If a watch is knocked while its balance swings free, the pallet fork must not cross to the wrong side. This part prevents that by meeting a small roller on the balance staff.

It is pressed on the fork's staff, on a 0.52 mm seat that runs from a shoulder (height 0) to 0.59 mm. The fork itself fills 0 to 0.12 there. The escape wheel and the pallet stones come up to 0.30, and the plate begins at 0.60.

The balance axis is 2.75 mm from the staff. The roller is steel, 0.8 mm in diameter, runs from -0.08 to 0.57 mm in height, and has a crescent of 0.5 mm diameter centred 0.48 mm from the balance axis. The crescent faces the staff as the fork crosses the middle. The fork rests 8 degrees to either side, against two banking pins of 0.5 mm diameter. They stand 1.3 mm from the staff, 26 degrees to either side of the middle, and rise from height 0 into the plate, past the finger. Contact is brief and light. Keep the part's inertia low. 500,000 a year.

The reach settles this piece. It must be long enough to meet the roller after a knock, yet stay off it in normal running. With the round tip ending 2.45 mm from the staff, the finger clears the roller by 0.035 mm when the fork rests at 8 degrees. In the middle position the tip enters the crescent and stays 0.07 mm from its bottom.

Between the escape wheel and the plate there is 0.30 mm. I use 0.12 mm strip and press it on at 0.38 to 0.50, which leaves 0.08 and 0.10 mm.

A 1.0 mm hub gives the 0.50 mm bore a wall to grip with. From there the finger narrows to 0.28 and then 0.2 mm at the tip, since mass out there slows the fork. At 8 degrees it clears the banking pin by 0.025 mm. It is blanked from brass, which rubs kindly on the steel roller, and the bore is reamed.

CAD program (CadQuery, mm):

```python
"""Guard finger.

Heights here are measured from the movement's dial seat. The staff's shoulder,
which is height 0 in the brief, lies at -2.10; up is the same way.
"""

from math import acos, cos, degrees, radians, sin

import cadquery as cq

CENTRE = (0, 0)


def polar(r, angle, about=CENTRE):
    return about[0] + r * cos(radians(angle)), about[1] + r * sin(radians(angle))


GUARD = (-1.72, -1.6)
FORK_BORE = 0.5

# Circles (place, diameter) joined by their tangents.
stations = ((CENTRE, 1.0), ((0.7, 0), 0.28), ((2.35, 0), 0.2))
(p, d), (q, e), (t, f) = stations

# Directions of the tangent points, seen from the circle centres
root_open = degrees(acos((d - e) / 2 / (q[0] - p[0])))
tip_open = degrees(acos((e - f) / 2 / (t[0] - q[0])))

# The two upper tangents cross just outside the middle circle
a, b = radians(root_open), radians(tip_open)
reach = e / 2 + q[0] * cos(b)
waist = (
    (d / 2 * sin(b) - reach * sin(a)) / sin(b - a),
    (reach * cos(a) - d / 2 * cos(b)) / sin(b - a),
)

result = (
    cq.Workplane("XY", origin=(0, 0, GUARD[0]))
    .moveTo(*polar(d / 2, root_open, p))
    .lineTo(*waist)
    .lineTo(*polar(f / 2, tip_open, t))
    .threePointArc(polar(f / 2, 0, t), polar(f / 2, -tip_open, t))
    .lineTo(waist[0], -waist[1])
    .lineTo(*polar(d / 2, -root_open, p))
    .threePointArc(polar(d / 2, 180, p), polar(d / 2, root_open, p))
    .close()
    .moveTo(*CENTRE)
    .circle(FORK_BORE / 2)
    .extrude(GUARD[1] - GUARD[0])
)
```
